Two servos meet at a small walking robot's right knee and ankle, and this part holds them. Origin on the knee axis; x forward, y inboard, z up.

- Knee servo: shaft inboard on the axis, ears resting at y = −0.7. Case x −6.1 to 16.7, z ±6.1, 15.9 deep; rear ear hole at x −8.6. Its lead leaves the rear end at y −12.6.
- Ankle servo: shaft forward at y 0, z −12.2, ears resting at x = 16.7. Case y −16.7 to 6.1, 15.9 deep; inner ear hole at y 8.6. Its lead leaves the inner end.
- Inner link: beyond y = 12, within 5.5 mm of the knee axis, swinging 40° each way.
- Outer link: beyond y = −26.15, turning on a 4.5 × 10 mm steel sleeve on the knee axis, outer end at −32.15, under an M3 × 14 screw.
- Foot: top of sole 25.5 mm below the ankle axis, rolling 25° each way.

The knee gives up to 0.08 N m, the ankle 0.07. Indoor use with falls; servos get replaced. 100 a year.

Both cases fit one window, 24.8 mm high for a stack of 24.4 mm, in a frame only 7 mm deep. The knee servo enters low from behind and is lifted; the ankle servo follows from the front. The lower half of the window is 1.3 mm wider outboard, so the ankle servo can be held over while its lead passes at the inner end.

Crush ribs at top and bottom press the cases together and carry the torque into the frame. One ear screw a servo is then enough to keep it in: the ankle's inner ear on the frame, the knee's rear ear on an arm that reaches round behind.

The sleeve of the outer link stands 3.85 mm deep in a side boss, on a brass insert that keeps the M3 screw tight. The bottom lies 9.1 mm under the ankle axis and clears the rolling sole.

It is PLA, printed on the front face so the window stands upright; only the rear arm needs a support. The outer post has a flute and a bevel.

The part in CadQuery (millimetres):

```python
"""Right knee cage. One window holds both servos: the knee servo goes in low from behind and is lifted, the ankle servo follows from the front, held outward until its lead is through.

Crush ribs above and below press the two cases together, so the torque goes into the frame and not through an ear screw."""

import cadquery as cq


def both(half):
    return (-half, half)


SERVO_L, SERVO_W = 22.8, 12.2
SERVO_NEAR = 6.1  # shaft to the end where the lead leaves
SERVO_FAR = SERVO_L - SERVO_NEAR
EAR_PITCH = 27.8
EAR_NEAR = SERVO_NEAR + (EAR_PITCH - SERVO_L) / 2
LEAD_Z, LEAD_HALF = -11.9, 2.1  # where the flat lead leaves, and half the room that it takes
POCKET_PLAY = 0.2  # a side, round a servo
LEAD_PASS = 1.3  # room for a servo's lead to pass beside its case
LEAD_IN = 0.4
GRIP = 0.04  # by which a pair of crush ribs is tight on what it holds
RIB_R, RIB_RAMP = 0.6, 0.7  # crush ribs take up the play of the servos in their window
EAR_PILOT = 1.7
PILOT_DEPTH = 8
POCKET_HALF = SERVO_W / 2 + POCKET_PLAY
POCKET_Y = (-SERVO_FAR - POCKET_PLAY, SERVO_NEAR + POCKET_PLAY)
RIBS_Y = (-12.5, 2)
SLEEVE_L = 10
SLEEVE_SEAT_D = 4.6
INSERT_D = 4
END_PLAY = 0.15
STACK = SERVO_W  # the two servos of a block lie on one another
PITCH_SEAT = -0.7  # ears of the knee servo, from the upright plane through the ankle axis
IDLER_FACE = -26
OUTER_LINK_Y = (-32, -28.7)
LINK_SLEEVE_Y = OUTER_LINK_Y[0] - END_PLAY + SLEEVE_L  # where a sleeve stands on its insert
CAGE_X = (9.7, SERVO_FAR)
CAGE_TOP, CAGE_STEP, CAGE_BOTTOM = 8.2, -8, -21.3
CAGE_INNER, CAGE_LOW_INNER, CAGE_LOW_OUTER = 9.2, 11.8, -21.8
CAGE_PLATE_T, CAGE_REAR, CAGE_CORNER = 3, -6.5, 3
CAGE_BOSS_FRONT, CAGE_BOSS_HALF = 3.5, 4.5  # takes the pivot
CAGE_RELIEF_REAR, CAGE_RELIEF_TOP, CAGE_RELIEF = 5.5, 6, 1  # the side plate stands back between the pivot and the frame's outer post
POST_EDGE, POST_FLUTE_Y, POST_FLUTE_W, POST_FLUTE_L, POST_FLUTE_DEPTH = 1, -22.8, 2.4, 11, 0.6  # bevel and flute in the front of that post
CAGE_LUG_REAR, CAGE_LUG_LEAD_W, CAGE_ARM_TOP = -11.5, 4.6, 6.4  # arm that takes the screw of the knee servo's rear ear


def block(xs, ys, zs):
    """A box between the given faces."""
    size = [b - a for a, b in (xs, ys, zs)]
    return cq.Workplane("XY", origin=(xs[0], ys[0], zs[0])).box(*size, centered=False)


def pocket_mouth(at, way, along, length, width):
    """The lead-in of a rectangular pocket that goes in along way."""
    return (
        cq.Workplane(cq.Plane(origin=at, xDir=along, normal=way))
        .rect(length + 2 * LEAD_IN, width + 2 * LEAD_IN)
        .extrude(LEAD_IN, taper=45)
    )


def crush_rib(axis_start, length, play):
    """A round rib along x, with a ramp at each end."""
    foot = RIB_R - play - 0.1
    return (
        cq.Workplane("XY", origin=axis_start)
        .polyline([(0, 0), (0, foot), (RIB_RAMP, RIB_R), (length - RIB_RAMP, RIB_R), (length, foot), (length, 0)])
        .close()
        .revolve(360, (0, 0, 0), (1, 0, 0))
    )


def pivot_seat(at, seat, depth):
    """The seat of a pivot's sleeve, and behind it the hole of its insert."""
    seat_r, insert_r = SLEEVE_SEAT_D / 2, INSERT_D / 2
    return (
        cq.Workplane("XY", origin=at)
        .polyline([(0, 0), (seat_r + LEAD_IN, 0), (seat_r, LEAD_IN), (seat_r, seat), (insert_r, seat), (insert_r, depth), (0, depth)])
        .close()
        .revolve(360, (0, 0, 0), (0, 1, 0))
    )


back, front = CAGE_X
plate_in, window_z = IDLER_FACE + CAGE_PLATE_T, (-STACK - POCKET_HALF, POCKET_HALF)

frame = [(IDLER_FACE, CAGE_TOP), (IDLER_FACE, CAGE_STEP), (CAGE_LOW_OUTER, CAGE_STEP), (CAGE_LOW_OUTER, CAGE_BOTTOM), (CAGE_LOW_INNER, CAGE_BOTTOM),
         (CAGE_LOW_INNER, -POCKET_HALF), (CAGE_INNER, -CAGE_BOSS_HALF), (CAGE_INNER, CAGE_TOP)]
cage = (
    cq.Workplane("YZ", origin=(back, 0, 0))
    .polyline(frame).close()
    .extrude(front - back)
    .edges("|X").edges("<Z")
    .chamfer(2 * LEAD_IN)
)
plate = [(back, CAGE_STEP), (back, CAGE_TOP), (CAGE_REAR + CAGE_CORNER, CAGE_TOP), (CAGE_REAR, CAGE_TOP - CAGE_CORNER), (CAGE_REAR, CAGE_STEP + CAGE_CORNER), (CAGE_REAR + CAGE_CORNER, CAGE_STEP)]
cage = cage.union(cq.Workplane("XZ", origin=(0, plate_in, 0)).polyline(plate).close().extrude(CAGE_PLATE_T))

# Boss of the pivot and the arm round the knee servo's rear end
arm = [(back, plate_in), (CAGE_BOSS_FRONT, POCKET_Y[0]), (CAGE_REAR, POCKET_Y[0]), (CAGE_REAR, PITCH_SEAT), (CAGE_LUG_REAR, PITCH_SEAT), (CAGE_LUG_REAR, POCKET_Y[0]), (CAGE_REAR, IDLER_FACE), (back, IDLER_FACE)]
cage = cage.union(
    cq.Workplane("XY", origin=(0, 0, -CAGE_BOSS_HALF)).polyline(arm).close().extrude(CAGE_BOSS_HALF + CAGE_ARM_TOP)
)
cage = (
    cage
    .cut(block((CAGE_LUG_REAR, CAGE_REAR), [PITCH_SEAT + LEAD_Z + y for y in both(CAGE_LUG_LEAD_W / 2)], (-CAGE_BOSS_HALF, LEAD_HALF)))
    .cut(block(CAGE_X, POCKET_Y, window_z))
    .cut(block(CAGE_X, (POCKET_Y[0] - LEAD_PASS, POCKET_Y[0]), (window_z[0], POCKET_HALF - STACK)))  # behind the ankle servo's outer ear
)
for x, way in ((back, (1, 0, 0)), (front, (-1, 0, 0))):
    cage = cage.cut(
        pocket_mouth((x, sum(POCKET_Y) / 2, sum(window_z) / 2), way, (0, 1, 0), POCKET_Y[1] - POCKET_Y[0], window_z[1] - window_z[0])
    )
cage = cage.cut(cq.Workplane("XZ", origin=(-EAR_NEAR, PITCH_SEAT, 0)).circle(EAR_PILOT / 2).extrude(PILOT_DEPTH))
cage = cage.cut(cq.Workplane("YZ", origin=(back, EAR_NEAR, -STACK)).circle(EAR_PILOT / 2).extrude(front - back))
for y in RIBS_Y:
    for z, out in ((SERVO_W / 2, 1), (-STACK - SERVO_W / 2, -1)):
        cage = cage.union(
            crush_rib((back + LEAD_IN, y, z + out * (RIB_R - GRIP / 2)), front - back - 2 * LEAD_IN, POCKET_PLAY)
        )
cage = cage.cut(pivot_seat((0, IDLER_FACE, 0), LINK_SLEEVE_Y - IDLER_FACE, POCKET_Y[0] - IDLER_FACE))

# The outer post: a relief behind it, a bevel and a flute in its front
cage = cage.cut(block((CAGE_RELIEF_REAR, back), (IDLER_FACE, IDLER_FACE + CAGE_RELIEF), (CAGE_STEP, CAGE_RELIEF_TOP)))
cage = cage.cut(
    cq.Workplane("XY", origin=(0, 0, CAGE_STEP))
    .polyline([(front, IDLER_FACE), (front, IDLER_FACE + POST_EDGE), (front - POST_EDGE, IDLER_FACE)])
    .close()
    .extrude(CAGE_TOP - CAGE_STEP)
)
cage = cage.cut(
    cq.Workplane("YZ", origin=(front, POST_FLUTE_Y, (CAGE_TOP + CAGE_STEP) / 2))
    .slot2D(POST_FLUTE_L, POST_FLUTE_W, 90)
    .extrude(-POST_FLUTE_DEPTH)
)

result = cage
```
